Insulation is needed under the heated pan of an incubating shaker. Two identical layers fill the 12 mm between the pan, 206 x 182 mm, and the deck. Positions are from the pan's centre, x to the front.

- The pan's sides carry 8 mm of insulation that ends level with its underside.
- Room: y = ±98.5 mm; at x = ±108 mm a soft sponge band begins, which may be touched.
- Through the gap pass five 18 mm sleeves at (0, 0) and (±69, ±70), four 7 mm hexagon standoffs at (±42, ±82), and a 10 mm hexagon probe at (92, 78).
- Two heater nuts, 16 mm across flats, at (82.5, ±13.3) are tightened from below with a socket.
- A thermal cut-out at (-83, 0), 32 mm long, must come away downward.
- An earth lead runs from a stud at (-40, -44) to an 18 mm grommet at (-40, -21).
- The pan may reach 130 °C.
- 1,200 pads a year.

At 130 °C many foams soften. Melamine foam bears 150 °C, and a steel-rule die cuts outline and holes from 6 mm sheet in one stroke. One die serves both layers.

The pad measures 216 x 196 mm. It reaches 5 mm past the pan at front and back and 7 mm at the sides, under the wall insulation, so the pan's lower edge is not left bare.

Fixed parts get little air: 20 mm holes for the sleeves, 11 mm for the standoffs, 16 mm for the probe. The others are sized for the work done through them. The heater nuts share one slot, 26 mm wide, because two round holes would leave a web of half a millimetre. The cut-out has a 38 mm hole, and one 44 mm hole takes earth stud, lead and grommet together.

The narrowest web, between the cut-out's hole and the edge, is 6 mm. That is one thickness, enough to hold together in die and hand.

CAD program (build123d, mm):

```python
"""Floor pad."""

from math import cos, radians, sin
from build123d import *

CUT = Mode.SUBTRACT


def corners(x, y):
    return [(x, y), (-x, y), (-x, -y), (x, -y)]


PAD_T = 6
PAD_X = 108
PAD_Y = 98
HEATER_R = 83
HEATER_GAP = 16
HEATER_BEND = 10
HEATER_LUGS = corners(42, 82)
HEATER_LEGS = [(HEATER_R * cos(radians(HEATER_GAP)) + HEATER_BEND * sin(radians(HEATER_GAP)),
                side * (HEATER_R * sin(radians(HEATER_GAP)) - HEATER_BEND * cos(radians(HEATER_GAP)))) for side in (1, -1)]
CUTOUT_AT = (-HEATER_R, 0)
CUTOUT_HOLE = 38
SOCKET_HOLE = 26
PROBE_AT = (92, 78)
STUDS = corners(69, 70)
SLEEVES = [*STUDS, (0, 0)]
LINER_EARTH_AT = (-40, -44)
PAD_HOLES = [(20, SLEEVES), (16, [PROBE_AT]), (11, HEATER_LUGS), (44, [(LINER_EARTH_AT[0], LINER_EARTH_AT[1] + 13)])]


def service_holes():
    """In deck and floor pad: the cut-out comes away downward, and a socket reaches the heater's nuts."""
    x, y = HEATER_LEGS[0]
    with BuildSketch() as holes:
        with Locations(CUTOUT_AT):
            Circle(CUTOUT_HOLE / 2)
        with Locations((x, 0)):
            SlotCenterToCenter(2 * y, SOCKET_HOLE, rotation=90)
    return holes.sketch


with BuildPart() as pad:
    with BuildSketch():
        Rectangle(2 * PAD_X, 2 * PAD_Y)
        add(service_holes(), mode=CUT)
        for d, points in PAD_HOLES:
            with Locations(*points):
                Circle(d / 2, mode=CUT)
    extrude(amount=PAD_T)

result = pad.part
```
